Two small doors close the water outlet of a pool cleaner, and a front ring must keep their hinge pins in place and stop the doors at 90°, against a jet of under 2 N. The front face leans back 17°. From the point where the jet's axis meets it, the pins are 2.2 mm thick and 36 mm long, lie upright at 20.4 mm to each side and 3 mm behind the face, and join the leaves by legs 27.2 mm long; the shut leaves lie flush and fill an ellipse 53.1 wide and 55.5 mm high, cut off at 17.4 mm to each side. The ring seats on a duct 1.8 mm behind the face, which has a locating socket 25.6 mm to each side, about 2.2 mm wide and 2.5 mm deep, and it covers the bore of a nozzle whose end is 62.8 × 65.7 mm outside and 58.4 × 61.1 mm inside, centred 0.55 mm higher; 100,000 a year, in sun and chlorine.

The distance from face to duct sets the thickness at 1.8 mm. That puts the ring's back 0.1 mm in front of the pins, so they turn freely but can't leave their pockets. The opening leaves about 2 mm of each pin's end covered.

Its curved edge stays at least 0.25 mm clear of the leaves. At the sides it has flats, bevelled from 23.4 mm off centre at the front to 21.5 mm at the back. An opened door's leg has nearly the same slope, within about 2°, and lands along 27 mm of that bevel. Outside, the ring measures 62.8 × 65.3 mm at its back. It covers the nozzle's bore by about 2 mm all round, and stops 0.4 mm short of the nozzle's outer edge at the top.

Two 2 mm pegs on the back find the duct's sockets and hold the ring in position while its adhesive sets. It is injection moulded in ASA for the sunlight. With the parting at the back face, the visible front has no parting line across it. The ring shrinks onto the front mould half's core, and straight edges would scrape as it comes off. So the outer edge, the opening's curved edges and the pegs have 1° of draft, about 0.03 mm over their height: the ring gets smaller and its opening wider toward the front, the pegs thinner toward their tips.

The model, in build123d:

```python
"""Bezel. The nozzle's face, z outward and y up. It shuts in the doors' pins, and the open doors stand on it.
The origin is where the jet's axis meets the front face; the ring's outline is centred 0.4 mm above it."""

from math import cos, radians, sqrt, tan
from build123d import *

CUT = Mode.SUBTRACT
DRAFT = 1.0
FACE_TILT = 17
FACE_R = 31.4
BEZEL_T, OPENING_R, OPENING_FLAT, OPENING_V, FLAT_BEVEL = 1.8, 26.8, 21.5, 13.8, 23.4
DOOR_CREASE = 17.4
BEZEL_PEG_U, BEZEL_PEG_D = 25.6, 2
TALL = 1 / cos(radians(FACE_TILT))  # the face cuts the round barrel in an ellipse
LEAN = BEZEL_T * tan(radians(DRAFT))  # how far the draft moves an edge from the ring's back to its front


def post(spots, d, z0, z1, draft=DRAFT, on=Plane.XY, mode=Mode.ADD):
    """A round boss or cored hole at each spot, d across at z0."""
    height, way = abs(z1 - z0), (0, 0, 1 if z1 > z0 else -1)
    planes = [Plane((x, y, z0), x_dir=(1, 0, 0), z_dir=way) for x, y in spots]
    return add([on * (Solid.make_cone(d / 2, d / 2 - height * tan(radians(draft)), height, p) if draft
                      else Solid.make_cylinder(d / 2, height, p)) for p in planes], mode=mode)


def steps(first, last, count):
    return [first + (last - first) * k / count for k in range(count + 1)]


BEZEL_PEGS = [(BEZEL_PEG_U, 0), (-BEZEL_PEG_U, 0)]


def opening(flat, bulge, grown=0.0):
    """The bezel's opening: an ellipse between the doors' creases, with a flat at each side."""
    v = lambda u: TALL * sqrt((OPENING_R + grown) ** 2 - u ** 2)
    crease, corner = Vector(DOOR_CREASE, v(DOOR_CREASE)), Vector(flat, OPENING_V)
    middle = (crease + corner) / 2 + Vector(bulge, bulge)
    with BuildSketch() as outline:
        with BuildLine():
            for way in (1, -1):
                Spline(*[(way * u, way * v(u)) for u in steps(-DOOR_CREASE, DOOR_CREASE, 8)])
                ThreePointArc(crease * way, middle * way, corner * way)
                Line(corner * way, (way * flat, -way * OPENING_V))
                ThreePointArc(*[(way * p.X, -way * p.Y) for p in (corner, middle, crease)])
        make_face()
    return outline.sketch


with BuildPart() as bezel:
    for z, less in ((-BEZEL_T, 0), (0, LEAN)):  # the mould parts at the back, where the ring is largest
        with BuildSketch(Plane.XY.offset(z)):
            with Locations((0, BEZEL_T * tan(radians(FACE_TILT)) * 0.7)):
                Ellipse(FACE_R - less, FACE_R * TALL - 0.2 - less)
    loft(ruled=True)
    post(BEZEL_PEGS, BEZEL_PEG_D, -BEZEL_T, -BEZEL_T - 2)
    loft([opening(FLAT_BEVEL, 0.3, LEAN).face(), Pos(0, 0, -BEZEL_T) * opening(OPENING_FLAT, 0.1).face()], ruled=True, mode=CUT)

result = bezel.part
```
